Beside a server's processors stand two banks of eight memory sockets, and over each bank a cover must keep the processors' cooling air apart from the memory's, yet let a technician see the modules. From the bank's middle on the board's top face, y along the air: the modules' tops are at 33.7 mm, the socket bodies 5.5 mm high within 17.1 mm either side, and their latches 20 mm high at 5 to 12 and 139 to 146 mm fore and aft. There is 19.1 mm of room on each side, the hood is at 46 mm, and a dam over the processors meets the bank at y −26.5; the 2.4 mm board may be drilled beyond y ±147. The same part serves both banks, lifts out by hand, and 200,000 are needed a year.

Modules must stay visible, so the cover is moulded in clear flame-retardant polycarbonate. A plate 37.8 × 304 mm and 1.8 mm thick lies 0.9 mm above the modules.

Side walls hang to 0.6 mm above the socket bodies and largely part the two air lanes. Near the middle, where the latches stand, the walls and a cross wall stop 0.6 mm above them. There the memory's air has only the lower 20.6 mm, which is a restriction to be tested.

Above the plate, 9.6 mm stays open to the hood, and air would run through it unused. A fence in line with the dam closes it to 0.4 mm, and a second one stands further back.

The plate is clear, so it needs no sight holes and has none. One of 27 × 18 mm at y −13 would let the memory's air rise ahead of the cross wall and flow off sideways to the processors.

Four legs with 2.3 mm pegs drop into the board, so no tool is needed. They stand 28 mm apart in front and 20 mm at the rear, so the part fits one way only, on either bank.

A gate in the middle of a long edge halves the way the plastic must flow.

The part in FreeCAD (millimetres):

```python
"""Memory baffle. Clear duct over a side's memory, on pegs in the board. Its walls and fences keep the sinks' air out of the memory's lane.
z = 0 is the plate's underside, 34.6 mm above the board's top face."""

import math

import FreeCAD as App
import Part
from FreeCAD import Vector

T, DRAFT = 1, 1  # chassis sheet; draft of mouldings
TOP = 53.4
DAM_Y = 222
BOARD_Z = 4
BOARD_T = 2.4
DECK = BOARD_Z + BOARD_T
BANK = (67.3, 248.5)  # middle of one side's memory
CPUS = ((0, 204), (0, 328))
DIMM_H = 20
BAFFLE_W, BAFFLE_L, BAFFLE_Z, BAFFLE_HOLE = 37.8, 304, 41, 2.5
BAFFLE_LEGS = [(s * x, y) for s in (-1, 1) for x, y in ((14, -149), (10, 149))]  # closer at the rear, as a key

SLOPE = math.tan(math.radians(DRAFT / 2))
DOWN = Vector(0, 0, -1)


def rectangle(width, length, cx, cy):
    """Corners of a centred rectangle, counterclockwise."""
    w, l = width / 2, length / 2
    return [(cx - w, cy - l), (cx + w, cy - l), (cx + w, cy + l), (cx - w, cy + l)]


def drafted(corners, z, height):
    """Prism that narrows away from a counterclockwise outline at z. Inner corners become cones."""
    inset = abs(height) * SLOPE
    rise = Vector(0, 0, height)
    points = [Vector(px, py, z) for px, py in corners]
    count = len(points)

    # inward shift of each side at the far end
    shifts = []
    for i in range(count):
        along = (points[(i + 1) % count] - points[i]).normalize()
        shifts.append(Vector(-along.y, along.x, 0) * inset)

    faces = [Part.Face(Part.makePolygon(points + points[:1]))]
    starts, ends, arcs = [], [], {}
    for i, p in enumerate(points):
        before, after = shifts[i - 1], shifts[i]
        far = p + rise
        if before.cross(after).z > 0:
            ends.append(far + before + after)
            starts.append(far + before + after)
        else:
            ends.append(far + before)
            starts.append(far + after)
            middle = far + (before + after).normalize() * inset
            arcs[i] = Part.Arc(ends[i], middle, starts[i]).toShape()
            faces.append(Part.makeLine(p, starts[i]).revolve(p, Vector(0, 0, 1), 90))

    rim = []
    for i in range(count):
        j = (i + 1) % count
        faces.append(Part.Face(Part.makePolygon([points[i], points[j], ends[j], starts[i], points[i]])))
        rim.append(Part.makeLine(starts[i], ends[j]))
        if j in arcs:
            rim.append(arcs[j])
    faces.append(Part.Face(Part.Wire(rim)))

    solid = Part.makeSolid(Part.makeShell(faces))
    if solid.Volume < 0:
        solid.reverse()
    return solid


leg, x = BAFFLE_Z - DECK, BAFFLE_W / 2 - 0.8

# without holes, so that the memory's air stays under it
plate = Part.makeBox(BAFFLE_W, BAFFLE_L, 1.8, Vector(-BAFFLE_W / 2, -BAFFLE_L / 2, 0))
plate = plate.makeFillet(2, [e for e in plate.Edges if abs(e.tangentAt(e.FirstParameter).z) > 0.9])

walls = [
    drafted(rectangle(BAFFLE_W, 1.8, 0, y), 1.8, TOP - T - BAFFLE_Z - 2.2)
    for y in (DAM_Y - BANK[1], CPUS[1][1] - 16 - BANK[1])
]

# over the sockets' latches
inner, outer = x - 1.6 / 2, x + 1.6 / 2
web, end = 1.8 / 2, 28 / 2
bridge_profile = [
    (outer, -end),
    (outer, end),
    (inner, end),
    (inner, web),
    (-inner, web),
    (-inner, end),
    (-outer, end),
    (-outer, -end),
    (-inner, -end),
    (-inner, -web),
    (inner, -web),
    (inner, -end),
]
bridge = drafted(bridge_profile, 0, DIMM_H + 0.6 - leg)

fences = [
    drafted(rectangle(1.6, 104, cx, cy), 0, 6.1 - leg)
    for cx in (-x, x)
    for cy in (-130 / 2, 130 / 2)
]

legs = [
    Part.makeCone(3.6 / 2, 3.6 / 2 - leg * SLOPE, leg, Vector(px, py, 0), DOWN)
    for px, py in BAFFLE_LEGS
]
pegs = [
    Part.makeCylinder((BAFFLE_HOLE - 0.2) / 2, BOARD_T, Vector(px, py, -leg), DOWN)
    for px, py in BAFFLE_LEGS
]

result = plate.multiFuse(walls + [bridge] + fences + legs + pegs).removeSplitter()
Part.show(result)
```
